This shaft carries a robot vacuum's drive wheel and brings it the torque of its last gear. Heights are along the shaft from the tyre's gearbox face; the wheel is on the minus side.

- Bronze bush, bore 8: from -3.2 to 2.8.
- Bronze bush, bore 3: from 13.7 to 17.7.
- Plastic gear, moulded onto the shaft: from 2.8 to 10. It rests on the first bush.
- A neighbouring gear of radius 12.75, its centre 16.1 mm away, passes from 10.8 to 14.9.
- Plastic wheel hub: its boss begins at -4.9 and the shaft's end rests on its floor at -11.1. An M3 × 6 screw through that 1.5 mm floor holds it.

The wheel must come off from outside and go back without play. The load is 10 N at -7.5, and 1.3 N m when the wheel jams. We use 400,000 a year.

Two journals, a gear seat and a drive for the hub follow each other on one axis, so the shaft is turned from free-cutting steel bar. Only the foot, with its drive and thread, needs a mill.

The journals are 7.96 and 2.96 mm, which gives 0.04 mm of play. Between them a knurled collar, 9 mm across and 5 long, sits inside the moulded gear. A jam puts 1.3 N m / 4.5 mm = 290 N on its surface, about 2 MPa over 141 mm².

The neighbouring gear comes within 3.35 mm of the centre line, so an 8 mm shaft would foul it. The shaft necks down to 5 mm there and clears it by 0.85. The neck's shoulder stops 0.25 mm short of the small bush and limits end play.

The foot is a 6 mm square, which turns the hub yet lets it slide off. It is tapped M3, 6 mm deep, and the screw uses 4.5 of that.

CAD program (CadQuery, mm):

```python
"""Axle. The knurled collar takes the torque from the output gear, and the square passes it to the hub, whose screw goes into the foot."""

import cadquery as cq

LEAD_IN = 0.3
HUB_BOSS_TOP = -4.9
AXLE_D, AXLE_END_D, JOURNAL_PLAY = 8, 3, 0.04
AXLE_FOOT, AXLE_STEP, AXLE_TOP, AXLE_NECK_D = -11.1, 13.45, 17.2, 5
SQUARE = 6
SQUARE_TOP = HUB_BOSS_TOP + 0.3
COLLAR_D, COLLAR_Z = 9, (3.9, 8.9)  # knurled, inside the output gear
HUB_SCREW_D = 3
HUB_SCREW_PITCH = 0.5
AXLE_TAP = 6
AXLE_DRILL = 7.5


def axle_blank():
    """The turned axle: the journals of both bushes, and between them the collar that the output gear is moulded over."""
    journal, end, neck, collar = (AXLE_D - JOURNAL_PLAY) / 2, (AXLE_END_D - JOURNAL_PLAY) / 2, AXLE_NECK_D / 2, COLLAR_D / 2
    return (
        cq.Workplane("XZ")
        .polyline([(0, AXLE_FOOT), (journal - LEAD_IN, AXLE_FOOT), (journal, AXLE_FOOT + LEAD_IN), (journal, COLLAR_Z[0]),
                   (collar, COLLAR_Z[0]), (collar, COLLAR_Z[1]), (neck, COLLAR_Z[1]), (neck, AXLE_STEP), (end, AXLE_STEP),
                   (end, AXLE_TOP - LEAD_IN), (end - LEAD_IN, AXLE_TOP), (0, AXLE_TOP)])
        .close()
        .revolve(360, (0, 0, 0), (0, 1, 0))
    )


around_square = (
    cq.Workplane("XY", origin=(0, 0, AXLE_FOOT))
    .circle(AXLE_D)
    .rect(SQUARE, SQUARE)
    .extrude(SQUARE_TOP - AXLE_FOOT)
)

result = (
    axle_blank()
    .cut(around_square)
    .faces("<Z")
    .workplane(origin=(0, 0, AXLE_FOOT))
    .cboreHole(HUB_SCREW_D - HUB_SCREW_PITCH, HUB_SCREW_D, AXLE_TAP, AXLE_DRILL)
)
```
